Centre a tractor's final drive and its brake on one axis, and house the pinion's inner bearing and oil seal. Distances run toward the frame from the joint between gear case and bearing plate.

- 0 to 25 mm: bearing plate, bore 94 mm.
- 25 to 37 mm: machined frame pad, bore 90 mm. It sets the axis.
- 37 to 49 mm: frame plate with a 93 mm clearance hole.
- From 49 mm: brake body, with a centring recess 90 mm in diameter and 5 mm deep.
- Bearing: 80 mm outside, 18 mm wide, flush with the joint. It must slide in by hand.
- Seal: 55 mm outside, 7 mm wide, on the 40 mm shaft. The shaft's 39 mm splined end passes through.
- Radial load at the bearing up to 15 kN; gear oil on the joint side.
- 200 a year.

Four fits must share one axis, so I put them all on one turned part. A spigot cut in one with the 25 mm plate would need a blank more than twice as thick.

The sleeve is C45, turned from tube, 53 mm long. Its 94.05 mm seat presses into the plate. The rest is 89.96 mm, which slides through the pad's bore and 4 mm into the brake's recess, 1 mm short of the floor.

Inside, a bore finished to 80.03 mm after pressing lets the bearing slide in against a shoulder with a 70 mm opening. Then come the 55 mm seal seat and a 48 mm bore that clears the splines. The wall round the bearing is 7 mm, and the plate backs it.

The seal is a few tenths of a millimetre larger than its seat, so a square edge at the mouth could shave the seal or tilt it as it is pressed in. A chamfer 1 mm long at 20 degrees to the axis opens the mouth to 55.7 mm; 6 mm of straight seat remain.

The pilot is cut with the sleeve held by its finished seat, so the two run true. Blackening adds next to nothing to the fits.

CAD program (CadQuery, mm):

```python
"""Pilot sleeve. Z = 0 at the joint of case and bearing plate, and Z points away from the frame: the brief's distances are negative here. It is pressed into the plate, and holds the pinion's inner bearing and seal."""

import cadquery as cq

RAIL_MID = 150
RAIL_OUT = RAIL_MID + 25
PLATE_T = 12
PLATE_OUT = RAIL_OUT + PLATE_T
B6208 = (40, 80, 18)
BEARING_PLATE_T = 25
DRIVE_PAD_T = 12
PILOT_D = 90
SLEEVE_SEAT = 94
PINION_SEAL = (40, 55, 7)
SEAL_LEAD = (1, 0.364)  # length and depth of the chamfer at the mouth of the seal's seat: 20 degrees to the axis
CASE_AT = PLATE_OUT + DRIVE_PAD_T + BEARING_PLATE_T

start = RAIL_OUT - 4 - CASE_AT
lead = 1  # lead-in chamfer at both ends, half as large in the bores
pilot_r = (PILOT_D - 0.04) / 2
seat_r = (SLEEVE_SEAT + 0.05) / 2
bearing_r = (B6208[1] + 0.03) / 2

seal = -B6208[2] - 3
(long, deep), r = SEAL_LEAD, PINION_SEAL[1] / 2

outside = [
    (pilot_r - lead, start),
    (pilot_r, start + lead),
    (pilot_r, -BEARING_PLATE_T),
    (seat_r, -BEARING_PLATE_T),
    (seat_r, -lead),
    (seat_r - lead, 0),
]
bores = [
    (bearing_r + lead / 2, 0),
    (bearing_r, -lead / 2),
    (bearing_r, -B6208[2]),
    (70 / 2, -B6208[2]),
    (70 / 2, seal),
    (r + deep, seal),
    (r, seal - long),
    (r, seal - PINION_SEAL[2]),
    (48 / 2, seal - PINION_SEAL[2]),
    (48 / 2, start + lead / 2),
    (48 / 2 + lead / 2, start),
]

result = cq.Workplane("XZ").polyline(outside + bores).close().revolve(360, (0, 0), (0, 1))
```
